A spring cylinder helps a robot's arm against gravity. This piece closes the cylinder's upper end and joins it to the eye from which it hangs.

Datum: the eye's axis, downward negative.

- Eye: steel, 108 mm across and 72 mm wide, to be joined for good.
- Tube: steel, 180 mm outside, 168 mm inside, its end at −88 mm; also joined for good.
- Pull through the piece: 14.5 kN at most, repeated with every stroke.
- The piston's top comes up to −122 mm. For hanging and removal, a fitter must be able to push it down from outside against at least 4.4 kN.
- Grease must be able to get in from outside.
- It works in a dusty hall; 150 a year.

Both joints are welds, so I choose S355, turned from bar. A 60 mm neck reaches up to the eye, and a milled saddle of 54 mm radius fits its round back, so the weld has no gap to bridge.

The lid is 14 mm thick on the tube's end, and a 6 mm spigot of 167.4 mm centres it in the bore. Together they make a 20 mm disc. As a simply supported plate loaded through the neck, it sees about 40 MPa at 14.5 kN.

The tube's weld needs a groove, so the lid's lower edge has a 45° bevel of 5 mm. Lid and tube are flush at 180 mm, and with only a 1 mm chamfer against a 6 mm wall, a bead would leave the inner part of the wall unfused, and the pull of every stroke could start a crack from that root. The bevel leaves a 1 mm land for the tube to stand on, and the weld must go through the whole wall.

Two M12 threads go through the disc, 70 mm to each side of the axis, for jack screws that push the piston evenly. They lie across the eye's axis, where the eye ends at 54 mm, so a key gets past it. An M8 thread for a grease nipple sits 70 mm out along the eye's axis, clear of the eye's 36 mm half width.

The part in CadQuery (millimetres):

```python
"""Balancer head."""

import cadquery as cq

LEAD_IN = 1
EYE_D = 108
CAN_D = 180
CAN_WALL = 6
CAN_TOP = -88
CAN_LID_T = 14
CAN_SPIGOT = 6
CAN_BEVEL = 5  # for the tube's weld, which goes through the whole wall
NECK_D = 60
JACK_R = 70
JACK_M = 12

CAN_BORE = CAN_D - 2 * CAN_WALL
SADDLE_TOP = -46
CAN_LID = CAN_TOP + CAN_LID_T
JACKS, CAN_INLET = [(s * JACK_R, 0) for s in (-1, 1)], (0, JACK_R)


def balancer_head_blank():
    spigot_r = (CAN_BORE - 0.6) / 2
    spigot_end = CAN_TOP - CAN_SPIGOT
    return (
        cq.Workplane("XZ")
        .polyline([
            (0, spigot_end),
            (spigot_r - LEAD_IN, spigot_end),
            (spigot_r, spigot_end + LEAD_IN),
            (spigot_r, CAN_TOP),
            (CAN_D / 2 - CAN_BEVEL, CAN_TOP),
            (CAN_D / 2, CAN_TOP + CAN_BEVEL),
            (CAN_D / 2, CAN_LID - LEAD_IN),
            (CAN_D / 2 - LEAD_IN, CAN_LID),
            (NECK_D / 2, CAN_LID),
            (NECK_D / 2, SADDLE_TOP - LEAD_IN),
            (NECK_D / 2 - LEAD_IN, SADDLE_TOP),
            (0, SADDLE_TOP),
        ])
        .close()
        .revolve(360, (0, 0), (0, 1))
    )


eye = cq.Workplane("XZ").circle(EYE_D / 2).extrude(CAN_D / 2, both=True)

head = (
    balancer_head_blank()
    .cut(eye)
    .copyWorkplane(cq.Workplane("XY", origin=(0, 0, CAN_LID)))
    .pushPoints(JACKS)
    .hole(JACK_M)
    .copyWorkplane(cq.Workplane("XY", origin=(0, 0, CAN_LID)))
    .pushPoints([CAN_INLET])
    .hole(8)
)

result = head
```
